The mouth of a thin sheet cover needs something to screw to and something to press a gasket. This part is welded into the mouth, which is 97 × 117 mm inside with 4.5 mm corners.

Measure from the mouth's middle. Four M4 screws come through the motor plate at (±40, ±50). They also earth the painted cover, so their threads must stay bare. A sponge gasket, squeezed from 3 mm to 2, lies between plate and rim. The mouth's lower wall is open over its middle 64 mm, and the cover's floor is welded to the rim's back at z = −56 to −54.5.

The cover slides over the finished motor, so these must pass through: a gear case from y = −42 to 22 and z = −44 to 31, with 5 mm corners, and a 7.8 mm cord rising at y = 28.5. The cord's clip, screwed to the motor plate, must pass too, and reaches y = 42.5. Behind the gear case, and within its width, the fan reaches up to z = 44. The cover comes off for service, so the threads get used again.

A 100 N push on the cover's far end, 110 mm away, pulls on the upper screws. Plan for 500 a year.

Screws this size won't hold in 1.5 mm sheet, so the rim supplies the thread. At 4 mm thick it gives M4 nearly six turns. The push makes 11 N m, or about 110 N shared by the two upper screws, which is light work for them.

The cord's clip sets the width. The frame is 5 mm wide, which leaves 0.8 mm beside the clip and 1.3 mm beside the gear case; more than 5.8 mm would hit the clip. A 5 mm strip can't hold an M4 thread, so it widens to an ear at each corner. The ears reach 5.5 mm past the screws' centres and leave 3.5 mm of steel round each thread. They clear the gear case by 0.9 mm and the cord by 2 mm.

The outline is 96.6 × 116.6 mm, with a 0.2 mm gap for the weld's root. It is S235, laser cut flat, then drilled and tapped. The threads are plugged while the cover is painted, so that the screws can earth it. Its flat face presses the gasket all the way round.

CAD program (build123d, mm):

```python
"""Cover rim, drawn flat: the brief's y and z are x and y here, and the gasket's face lies on z = 0."""

from build123d import *

COVER_T = 1.5
RIM_T = 4
M4 = 4
BOX_W = 100
BOX_H = 120
BOX_R = 6
END_GAP = 0.2  # root gap round the cover's end and rim; the bead and its dressed radius are not drawn
RIM_W, RIM_R, EAR_R = 5, 2, 5.5  # the rim in the cover's mouth bears the gasket and takes four screws
SCREW_INSET = 10
COVER_SCREWS = [(i * (BOX_W / 2 - SCREW_INSET), k * (BOX_H / 2 - SCREW_INSET)) for k in (-1, 1) for i in (-1, 1)]
INNER_W, INNER_H, INNER_R = BOX_W - 2 * (COVER_T + END_GAP), BOX_H - 2 * (COVER_T + END_GAP), BOX_R - COVER_T - END_GAP


def rim_opening():
    """The corners of the opening that the motor passes through, with their radii; an ear is left for each screw."""
    (ear_y, ear_z), side, top = [at - EAR_R for at in COVER_SCREWS[-1]], INNER_W / 2 - RIM_W, INNER_H / 2 - RIM_W
    quarter = [(side, ear_z, RIM_R), (ear_y, ear_z, EAR_R), (ear_y, top, RIM_R)]
    return [(i * y, k * z, r) for i, k in ((1, 1), (-1, 1), (-1, -1), (1, -1)) for y, z, r in quarter[::i * k]]


thick = RIM_T
hole = M4

with BuildPart() as frame:
    with BuildSketch() as outline:
        RectangleRounded(INNER_W, INNER_H, INNER_R)
        Polygon(*[corner[:2] for corner in rim_opening()], align=None, mode=Mode.SUBTRACT)
        for y, z, radius in rim_opening():
            fillet(outline.vertices().sort_by_distance((y, z, 0))[0], radius)
    extrude(amount=thick)
    with Locations(COVER_SCREWS):
        Hole(hole / 2)

result = frame.part
```
